In a robot's wrist a short cross shaft carries a mitre gear at its inner end and a spur gear at its outer end, and this part holds its two 12 × 24 × 6 ball bearings. Distances run outward from the mitre gears' apex. The inner bearing starts at 29 mm, the outer one ends at 64, and the spur gear begins at 66. The aluminium housing has a Ø40 bore from outside, continued by a gear case with a Ø45 recess whose floor is at 63. A radial M5 thread in the housing points at 47. The mitre gear must sit at its exact depth; at the peak of 10 N·m it pushes the shaft outward with about 170 N. Shaft, gears and bearings go in as one unit. Grease inside; 300 a year.

Both bearings need to be in line, so they share one sleeve whose seats are ground in a single holding. It is turned from C45 bar, which keeps firm bearing seats inside an aluminium housing.

The sleeve runs from 29 to 65 mm, with a seat at each end and a 21 mm bore between. The bearings stand 29 mm apart, centre to centre, as far as the space allows, to steady the gears overhung at both ends.

A Ø44 collar rests on the floor at 63 mm and sets the mitre gear's depth. The outside is 0.02 mm over the bore, a light press. Gear thrust pushes the sleeve outward, away from the collar's seat, so the M5 set screw enters a 6 mm wide groove centred on 47 mm and locks it. Screw marks in the groove can't score the bore when the sleeve is drawn out.

The part in OpenSCAD (millimetres):

```openscad
// Cartridge.

$fn = 96;

LEAD = 0.5; // lead-in chamfer
PRESS = 0.02;
SEAT = 0.01;
CARTRIDGE_D = 40;
CARTRIDGE_Y0 = 29;
CARTRIDGE_Y1 = 65;
LOWER_LOCK_Y = 47;
LOCK_GROOVE = 19.4;
B6901_OUTSIDE = 24;

lock_y = LOWER_LOCK_Y;
collar_d = CARTRIDGE_D + 4;
collar_y = CARTRIDGE_Y1 - 2;
lead = 0.3;

r = (CARTRIDGE_D + PRESS) / 2;
seat = (B6901_OUTSIDE - SEAT) / 2;
z0 = CARTRIDGE_Y0;
z1 = CARTRIDGE_Y1;

groove = [
    [r, lock_y - 3],
    [LOCK_GROOVE, lock_y - 3],
    [LOCK_GROOVE, lock_y + 3],
    [r, lock_y + 3]
];

rotate_extrude()
    polygon(concat(
        [
            [seat, z0 + lead],
            [seat + lead, z0],
            [r - LEAD, z0],
            [r, z0 + LEAD]
        ],
        groove,
        [
            [r, collar_y],
            [collar_d / 2, collar_y],
            [collar_d / 2, z1 - lead],
            [collar_d / 2 - lead, z1],
            [seat + lead, z1],
            [seat, z1 - lead],
            [seat, z1 - 7],
            [10.5, z1 - 7],
            [10.5, z0 + 6],
            [seat, z0 + 6]
        ]
    ));
```
